At the waist of a robot, six skirt ribs have to be gathered and fixed to the frame. Please design the piece that does it.

All positions are from the vertical axis. The ribs are 5 mm steel rods that rise vertically at a radius of 96 mm, at 30°, 90° and so on every 60°. Below lies a steel plate whose three arms reach out to 93 mm. It has M5 threads at a radius of 82 mm, at 30°, 150° and 270°. Above stands a plastic drum, 206 mm across with a 146 mm bore, held by the same three screws.

The upper body's flange passes through the middle and needs 138 mm. Nothing may stick out past the drum, because cloth slides over it. The load is the skirt's weight and an occasional 30 N push. 40 a year, indoors.

The drum sits on this piece, so it should be flat and thin: a ring laser cut from 2 mm mild steel, which can be welded to the ribs.

The outside is 204 mm across, 1 mm inside the drum all round, so the cloth meets no edge. The bore matches the drum's 146 mm and leaves 4 mm round the upper body's flange.

The ribs enter six 5.2 mm holes, which locate them for welding. These holes leave 3.4 mm of metal to the outer edge. The rods' inner sides lie at 93.5 mm, so they pass just outside the plate's arms. That gap of 0.5 mm has no room for a weld bead under the ring, so the rods end 0.5 mm below its top face, are welded there from above, and the welds are ground flush for the drum.

Three 5.5 mm holes take the drum's M5 screws. They share their angles with three of the ribs, but nearly 9 mm of metal remains between the two holes. The screws clamp drum, ring and plate together, so the ring needs no fastening of its own.

The part in build123d (millimetres):

```python
"""Former ring."""

import math
from build123d import *

CLEAR = {3: 3.4, 4: 4.5, 5: 5.5, 6: 6.6, 8: 9, 10: 10.5}  # clearance holes
SHEET_T = 2  # the ring's steel sheet
BASE_TOP = 185
RIBS = 6
WAIST_Z = 724
WAIST_PCD = 164
ROD = 5
RIB_LINE = [(246, BASE_TOP + 0.5), (246, 296), (188, 535), (131, 678), (96, 712), (96, WAIST_Z + SHEET_T - 0.5)]  # radius, height
RING_D, RING_BORE = 204, 146


def sin(degrees):
    return math.sin(math.radians(degrees))


def cos(degrees):
    return math.cos(math.radians(degrees))


def ring(diameter, count=4, start=45):
    """Points on a bolt circle."""
    return [(diameter / 2 * cos(start + 360 * k / count), diameter / 2 * sin(start + 360 * k / count)) for k in range(count)]


DRUM_SCREWS = ring(WAIST_PCD, 3, 30)

with BuildPart() as top:
    with BuildSketch():
        Circle(RING_D / 2)
        for places, d in (([(0, 0)], RING_BORE), (ring(2 * RIB_LINE[-1][0], RIBS, 180 / RIBS), ROD + 0.2), (DRUM_SCREWS, CLEAR[5])):
            with Locations(*places):
                Circle(d / 2, mode=Mode.SUBTRACT)
    extrude(amount=SHEET_T)

result = top.part
```
